Design the root segment of a robotic middle finger that looks like an adult's. The origin is the knuckle axis; forward is toward the tip.

At the knuckle it straddles the hand's tongue, 8.5 mm wide and rounded to 4 mm, on a 3 mm pin with 13.1 mm between its head and a 6 mm clip, put in from the thumb's side. A return spring's 0.6 mm leg reaches 9 mm forward, 2.6 up and 1.8 toward the thumb. The straight finger stops against a face 4 mm behind the axis, upright to 4.8 mm and then leaning 34 degrees forward.

The next axis is 41.3 mm forward. This segment carries that joint's bush, 3.5 mm across, and on it a spring 6.4 mm across and 3.9 wide, whose rear leg reaches 3.5 mm back and 2.1 up. The next segment offers a 7.8 mm slot, rounded to 3.9 mm, and when straight it stops against a face 3.4 mm behind its axis.

Both joints turn 90 degrees. A 0.5 mm line passes 5.6 mm below the first axis and 4.4 below the second, pulling up to 32 N. Neighbouring fingers leave 12 mm either side. Five a year.

Five a year of a shape modelled on a finger is work for printing, in ABS, with the pivots and the line's channel drilled to size.

The root is a fork. Its slot is 9.1 mm wide, 0.3 mm clear of the tongue on each side, between cheeks of 1.95 mm. Shallow recesses outside them take the pin's head and clip. A funnelled hole catches the spring's leg.

The far end is a tongue 7.2 mm wide, split into two 1.5 mm lugs with the spring between them. A hood over the lugs keeps the spring wound during assembly. When the joint is shut, half of the line's turn lies on each segment's lip, so the next segment presses on the bush with no more than the line's 32 N: 32 / (2 x 1.5 x 3.5) = 3.0 MPa in the lugs.

Below both pivots the ends slope back at 45.5 degrees, so the segments close at 90. The 1.6 mm channel opens in rounded lips of 3 and 2.5 mm, which spare the line. A fine groove runs along each side.

CAD program (CadQuery, mm):

```python
"""Middle proximal."""

import math
import cadquery as cq

SIDES = (1, -1)
GAP = 0.3  # between printed pieces that move
ROOF_GAP = 0.5  # over each lug, where the fork is printed on support
LEAD_CHAMFER = 0.3  # at the mouth of each seat and pocket
FAR = 30  # reach of a cut that runs out of the piece
LINE_D = 0.5
CHANNEL_D = 1.6
LINE_SAG = (CHANNEL_D - LINE_D) / 2  # a taut line lies on the floor of its channel


class Spring:
    def __init__(self, wire, coil_d, turns, legs, sleeve_d):
        self.wire = wire
        self.coil_d = coil_d
        self.turns = turns
        self.legs = legs  # rear, front
        self.sleeve_d = sleeve_d  # the bush that it hangs on


class Hinge:
    """A tongue in a fork. A bush through the tongue's two lugs carries the torsion spring between them and turns on the pin."""

    def __init__(self, radius, pin_d, pin_l, arm, lip, travel, lug, spring, lean=0):
        self.radius = radius
        self.pin_d = pin_d
        self.pin_l = pin_l
        self.arm = arm  # tendon below the pin
        self.lip = lip  # radius of the lips that the tendon runs over
        self.travel = travel
        self.lug = lug  # outer face of each lug
        self.spring = spring
        self.lean = lean  # of the stop face


class Digit:
    def __init__(self, lengths, pins_from, rows):
        self.lengths = lengths  # from pivot to pivot, and on to the tip
        self.pins_from = pins_from  # the side that each pin goes in from
        self.rows = rows  # skin: distance from the root, width, underside, back


LEG_HOLE_D, COIL_GAP, HOOD_RISE = 1.4, 0.01, 3  # the last in degrees
KNUCKLE_SPRING, FINGER_SPRING = Spring(0.6, 7, 6, (4.2, 9), 4.5), Spring(0.55, 5.8, 6, (3.5, 7), 3.5)
KNUCKLE = Hinge(4, 3, 13, 5.6, 3, 90, 4.25, KNUCKLE_SPRING, 34)
FINGER_JOINT = Hinge(3.4, 2, 11.5, 4.4, 2.5, 90, 3.6, FINGER_SPRING)
DIGIT_FULLNESS = 2.3
SIDE_SEAM, SIDE_SEAM_W, SIDE_SEAM_DEPTH, SIDE_SEAM_ENDS = (2, -0.08), 0.45, 0.3, (4.5, 5.5)  # along each side of a finger's root segment: its level and slope
MIDDLE = Digit((41.3, 27, 22.5), (1, -1, -1), (
    (-7.5, 17, -10.4, 7.8), (5.5, 17, -10.6, 7.6), (20.5, 15.6, -9.9, 6.7), (32.5, 14.6, -8.4, 6.6), (40.5, 14.2, -7.3, 6.8), (53.5, 13, -7, 6), (66.5, 12.6, -5.9, 6.2),
    (75.5, 12.4, -5.8, 5.8), (81.5, 11.4, -4.7, 5.6)))
LANE = 12  # half the width of a finger's socket


def even(rows, count):
    """Rows at even steps, on curves that pass through the given ones and never overshoot them."""
    steps = [math.hypot(b[0] - a[0], max(abs(v - u) for u, v in zip(a[1:5], b[1:5]))) for a, b in zip(rows, rows[1:])]
    rates = [[(v - u) / h for u, v in zip(a, b)] for a, b, h in zip(rows, rows[1:], steps)]
    slopes = [rates[0], *([2 * p * q / (p + q) if p * q > 0 else 0 for p, q in zip(a, b)] for a, b in zip(rates, rates[1:])), rates[-1]]
    out = []
    for i in range(count):
        s, k = i * sum(steps) / (count - 1), 0
        while k < len(steps) - 1 and s > steps[k]:
            s, k = s - steps[k], k + 1
        t, h = s / steps[k], steps[k]
        out.append([(1 + 2 * t) * (1 - t) ** 2 * a + t * (1 - t) ** 2 * h * p + t * t * (3 - 2 * t) * b + t * t * (t - 1) * h * q
                    for a, b, p, q in zip(rows[k], rows[k + 1], slopes[k], slopes[k + 1])])
    return out


def skin_section(x, y0, y1, z0, z1, fullness, points):
    """A closed outline across x; fullness 2 is an ellipse."""
    fine = []
    for k in range(401):
        turn = math.pi * (k / 200 - 0.5)
        across, up = (math.copysign(abs(round(v, 9)) ** (2 / fullness), v) for v in (math.cos(turn), math.sin(turn)))
        fine.append(cq.Vector(x, (y0 + y1 + (y1 - y0) * across) / 2, (z0 + z1 + (z1 - z0) * up) / 2))
    run = [0]
    for a, b in zip(fine, fine[1:]):
        run.append(run[-1] + (b - a).Length)
    knots, i = [], 0
    for k in range(points):
        s = run[-1] * k / points
        while run[i + 1] <= s:
            i += 1
        knots.append(fine[i] + (fine[i + 1] - fine[i]) * ((s - run[i]) / (run[i + 1] - run[i])))
    return cq.Wire.assembleEdges([cq.Edge.makeSpline(knots, periodic=True, parameters=list(range(points + 1)))])


def digit_skin(digit):
    """A whole finger, closed by a dome that rises a little toward the nail."""
    rows = [(x, -w / 2, w / 2, z0, z1, DIGIT_FULLNESS) for x, w, z0, z1 in digit.rows]
    x, _, half, z0, z1, _ = rows[-1]
    mid, high, dome = (z0 + z1) / 2, (z1 - z0) / 2, sum(digit.lengths) - x
    for share in (0.92, 0.8, 0.6, 0.4, 0.15):
        ahead = math.sqrt(1 - share ** 2)
        rows.append((x + dome * ahead, -half * share, half * share, mid + ahead / 2 - high * share, mid + ahead / 2 + high * share, 2.2))
    return cq.Solid.makeLoft([skin_section(*row, 12) for row in even(rows, 30)])


def side_plane(x, y=0):
    """Workplane at a pivot, with the x and z of the piece; it faces -y."""
    return cq.Workplane("XZ", origin=(x, y, 0))


def bore(start, end, d, before=0, past=0):
    """A round hole from one point to another."""
    start, run = cq.Vector(*start), cq.Vector(*end) - cq.Vector(*start)
    return cq.Solid.makeCylinder(d / 2, run.Length + before + past, start - run.normalized() * before, run)


def mitre(hinge):
    """Slope of the two faces under a pivot, which close at the end of its travel."""
    return math.tan(math.radians(hinge.travel / 2 + 0.5))


def corner_outline(plane, radius):
    """The room that a lug sweeps: round ahead of the pin and above it, open behind and below."""
    low = radius - FAR
    return (
        plane.moveTo(low, low)
        .lineTo(radius, low)
        .lineTo(radius, 0)
        .threePointArc((radius * math.sqrt(0.5), radius * math.sqrt(0.5)), (0, radius))
        .lineTo(low, radius)
        .close()
    )


def coil_width(spring):
    return spring.turns * (spring.wire + COIL_GAP)


def coil_sag(spring):
    """The legs press the coils down until they hang on the bush."""
    return (spring.coil_d - spring.wire - spring.sleeve_d) / 2 - 0.03


def leg_tip(hinge, s):
    """End of the spring's front (1) or rear (-1) leg."""
    spring = hinge.spring
    return s * spring.legs[s > 0], s * coil_width(spring) / 2, spring.coil_d / 2 - coil_sag(spring)


def fork(piece, hinge):
    """Root end of a segment, with a funnelled hole for the spring's front leg, which bears on its roof."""
    r, slope = hinge.radius, math.radians(hinge.travel / 2 + 0.5)
    # From the level of the pin to above the back: here two segments butt when the finger is straight.
    knee = r + ROOF_GAP + GAP
    top = (-r + (FAR - knee) * math.tan(math.radians(hinge.lean)), FAR)
    behind = (
        side_plane(0)
        .polyline([(-r, 0), (-r, knee), top, (-4 * FAR, FAR), (-4 * FAR, -FAR), (FAR * mitre(hinge), -FAR),
                   (r * math.sin(slope), -r * math.cos(slope))])
        .threePointArc((0, -r), (-r, 0))
        .close()
        .extrude(2 * FAR, both=True)
    )
    x, y, z = leg_tip(hinge, 1)
    z -= (LEG_HOLE_D - hinge.spring.wire) / 2
    funnel = cq.Solid.makeCone(LEG_HOLE_D / 2 - 0.2, LEG_HOLE_D, 2.6, cq.Vector(r + 1.2, y, z + 0.1), cq.Vector(-1, 0, 0))
    return (
        piece.cut(behind)
        .cut(corner_outline(side_plane(0), r + ROOF_GAP).extrude(hinge.lug + GAP, both=True))
        .cut(side_plane(0).circle(hinge.pin_d / 2).extrude(FAR, both=True))
        .cut(bore((r / 2, y, z), (x + 1, y, z), LEG_HOLE_D))
        .cut(funnel)
    )


def socket(piece, x, hinge):
    """Clears the room of the next segment."""
    ahead = [(0, 0), (-FAR * mitre(hinge), -FAR), (4 * FAR, -FAR), (4 * FAR, FAR), (-hinge.radius, FAR), (-hinge.radius, 0)]
    return (
        piece.cut(side_plane(x).polyline(ahead).close().extrude(FAR, both=True))
        .cut(side_plane(x).circle(hinge.radius + GAP).extrude(FAR, both=True))
    )


def tongue(piece, x, hinge):
    """Two lugs under one hood. Pushed up between them, the spring winds itself against the hood, which keeps it wound until the next segment takes its front leg."""
    r, spring, (rear, _, z) = hinge.radius, hinge.spring, leg_tip(hinge, -1)
    lugs = (
        side_plane(x)
        .moveTo(-r - 1.5, -r)
        .lineTo(0, -r)
        .threePointArc((r, 0), (0, r))
        .lineTo(-r - 1.5, r)
        .close()
        .extrude(hinge.lug, both=True)
    )
    roof, back, front, low = z + spring.wire / 2, rear - coil_sag(spring) - 0.2, r / 3, -max(r + 2, hinge.arm)
    pocket = (
        side_plane(x)
        .polyline([(back, roof), (rear + 0.8, roof), (front, roof + (front - rear) * math.tan(math.radians(HOOD_RISE))), (front, r),
                   (r + 0.1, r), (r + 0.1, low), (back, low)])
        .close()
        .extrude((coil_width(spring) + 1.5 * spring.wire) / 2, both=True)
    )
    return (
        piece.union(lugs)
        .cut(pocket)
        .cut(side_plane(x).circle(spring.sleeve_d / 2).extrude(hinge.lug + 0.1, both=True))
    )


def lip_x(hinge):
    """Where the lips begin, ahead of the pivot and behind it. When the joint is shut they join in one arc."""
    return max((hinge.arm + LINE_D / 2 + hinge.lip) * mitre(hinge), hinge.radius + ROOF_GAP + hinge.lip / 2)


def mouth(x, hinge, s):
    """Middle of the tendon channel where it starts to flare, ahead of (1) or behind (-1) a pivot."""
    return x + s * lip_x(hinge), 0, LINE_SAG - hinge.arm


def lip(x, hinge, s):
    """The channel flares toward the pivot, on an arc of 60 degrees, and runs on at that width."""
    throat, on = CHANNEL_D / 2 + 0.02, max(lip_x(hinge) - hinge.lip - hinge.radius, 0) + 1
    arc = [(-s * hinge.lip * math.sin(a), throat + hinge.lip * (1 - math.cos(a))) for a in (0, math.pi / 6, math.pi / 3)]
    long, wide = arc[-1]
    return (
        cq.Workplane("XZ", origin=mouth(x, hinge, s))
        .moveTo(*arc[0])
        .threePointArc(arc[1], arc[2])
        .lineTo(long - s * on, wide)
        .lineTo(long - s * on, 0)
        .lineTo(0, 0)
        .close()
        .revolve(360, (0, 0, 0), (1, 0, 0))
    )


def side_seams(piece, digit):
    level, slope = SIDE_SEAM
    places = [SIDE_SEAM_ENDS[0] + (digit.lengths[0] - sum(SIDE_SEAM_ENDS)) * k / 6 for k in range(7)]
    rows = even([(x, w, z0, z1, 0) for x, w, z0, z1 in digit.rows], 200)
    floor = []
    for x in places:
        _, w, z0, z1, _ = min(rows, key=lambda row: abs(row[0] - x))
        floor.append((x, w / 2 * (1 - abs((2 * (level + slope * x) - z0 - z1) / (z1 - z0)) ** DIGIT_FULLNESS) ** (1 / DIGIT_FULLNESS) - SIDE_SEAM_DEPTH))
    plane = cq.Plane(origin=(0, 0, level), xDir=(1, 0, slope), normal=(-slope, 0, 1))
    for s in SIDES:
        groove = [(x, s * y) for x, y in (*floor, (places[-1] + 1, LANE), (places[0] - 1, LANE))]
        piece = piece.cut(cq.Workplane(plane).polyline(groove).close().extrude(SIDE_SEAM_W / 2, both=True))
    return piece


there = MIDDLE.lengths[0]

piece = fork(cq.Workplane(obj=digit_skin(MIDDLE)), KNUCKLE)
for s in SIDES:
    piece = piece.cut(corner_outline(side_plane(0, s * KNUCKLE.pin_l / 2), KNUCKLE.radius - 0.6).extrude(-s * FAR))

# Chamfer at the mouth of the pin hole
side, deep = MIDDLE.pins_from[0], 2 * LEAD_CHAMFER
piece = piece.cut(cq.Solid.makeCone(
    KNUCKLE.pin_d / 2 - LEAD_CHAMFER, KNUCKLE.pin_d / 2 + LEAD_CHAMFER + 0.05, deep + 0.05,
    cq.Vector(0, side * (KNUCKLE.pin_l / 2 - deep), 0), cq.Vector(0, side, 0)))

piece = side_seams(piece, MIDDLE)
piece = socket(piece, there, FINGER_JOINT)
piece = tongue(piece, there, FINGER_JOINT)

# Tendon channel
piece = (
    piece.cut(lip(there, FINGER_JOINT, -1))
    .cut(lip(0, KNUCKLE, 1))
    .cut(bore(mouth(0, KNUCKLE, 1), mouth(there, FINGER_JOINT, -1), CHANNEL_D, 1, 1))
)

result = piece
```
